Each end cap of an electric cylinder is held to the barrel at four points, and at the same four points a further M8 screw must fasten whatever bolts onto the cap. Design the bolt that does both.
- Datum: the cap's outer face. A 13.5 mm counterbore goes 25 mm down, then an 8.4 mm hole through the last 5 mm.
- Below the cap is an M8 thread in aluminium, 22 mm deep.
- The outer M8 screw comes in on the same axis, ends 15 mm below the datum and needs at least 8 mm of thread.
- The bolt must stay below the datum and be tightened from outside, before the outer screw goes in.
- It carries 1.9 kN in tension, from the outer screw to the thread in the aluminium.
- 4,000 a year.

I make the head long enough to be a nut. It is 13 mm across and 24 mm long, so it nearly fills the counterbore and stops 1 mm below the face. An M8 thread inside it runs from 5 to 17 mm below its top, which gives the outer screw 9 mm of engagement.

The drive has to let that screw through. An 8.2 mm pilot is drilled 5 mm deep, then a hexagon 8.1 mm across flats is broached 4.5 mm into it. The broach cuts only the corners, and an M8 screw passes.

The 22 mm shank puts 17 mm into the barrel, two diameters, which suits aluminium. The load gives 1,900 / 36.6 = 52 MPa in the M8. The inner drilling ends 3 mm short of the shoulder, so head and shank stay joined by solid steel.

At 4,000 a year, turning from heat-treated 42CrMo4 bar needs no forming tools.

The model, in CadQuery:

```python
"""Cap bolt. z = 0 is the underside of its head, 25 mm below the cap's outer face, and z points out of the cap."""

import math
import cadquery as cq

CHAMFER = 0.5
EDGE = 0.3
DRILL_POINT = 118
TAP_DRILL = {3: 2.5, 4: 3.3, 5: 4.2, 6: 5, 8: 6.8}
BOLT = 8
CAP_BOLT_HEAD = 13
CAP_BOLT_HEAD_L = 24
CAP_BOLT_L = 22
CAP_BOLT_KEY, CAP_BOLT_KEY_DEPTH, CAP_BOLT_PILOT = 8.1, 4.5, 8.2
CAP_BOLT_PILOT_DEPTH, CAP_BOLT_TAP_DEPTH, CAP_BOLT_DRILL_DEPTH = 5, 17, 19


def point_length(d):
    return d / 2 / math.tan(math.radians(DRILL_POINT / 2))


CAP_BOLT_SHANK = [(BOLT / 2 - 1, -CAP_BOLT_L), (BOLT / 2, 1 - CAP_BOLT_L), (BOLT / 2, 0), (CAP_BOLT_HEAD / 2 - EDGE, 0), (CAP_BOLT_HEAD / 2, EDGE)]
CAP_BOLT_TOP = [(CAP_BOLT_HEAD / 2, CAP_BOLT_HEAD_L - CHAMFER), (CAP_BOLT_HEAD / 2 - CHAMFER, CAP_BOLT_HEAD_L)]

top = (0, 0, CAP_BOLT_HEAD_L)

bolt = (
    cq.Workplane("XZ")
    .polyline([(0, -CAP_BOLT_L), *CAP_BOLT_SHANK, *CAP_BOLT_TOP, (0, CAP_BOLT_HEAD_L)])
    .close()
    .revolve(360, (0, 0, 0), (0, 1, 0))
)

hole = (
    cq.Workplane("XZ", origin=top)
    .polyline([
        (0, 0),
        (CAP_BOLT_PILOT / 2 + CHAMFER, 0),
        (CAP_BOLT_PILOT / 2, -CHAMFER),
        (CAP_BOLT_PILOT / 2, -CAP_BOLT_PILOT_DEPTH),
        (BOLT / 2, -CAP_BOLT_PILOT_DEPTH),
        (BOLT / 2, -CAP_BOLT_TAP_DEPTH),
        (TAP_DRILL[BOLT] / 2, -CAP_BOLT_TAP_DEPTH),
        (TAP_DRILL[BOLT] / 2, -CAP_BOLT_DRILL_DEPTH),
        (0, -CAP_BOLT_DRILL_DEPTH - point_length(TAP_DRILL[BOLT])),
    ])
    .close()
    .revolve(360, (0, 0, 0), (0, 1, 0))
)

key = (
    cq.Workplane("XY", origin=top)
    .polygon(6, CAP_BOLT_KEY / math.cos(math.pi / 6))
    .extrude(-CAP_BOLT_KEY_DEPTH)
)

result = bolt.cut(hole).cut(key)
```
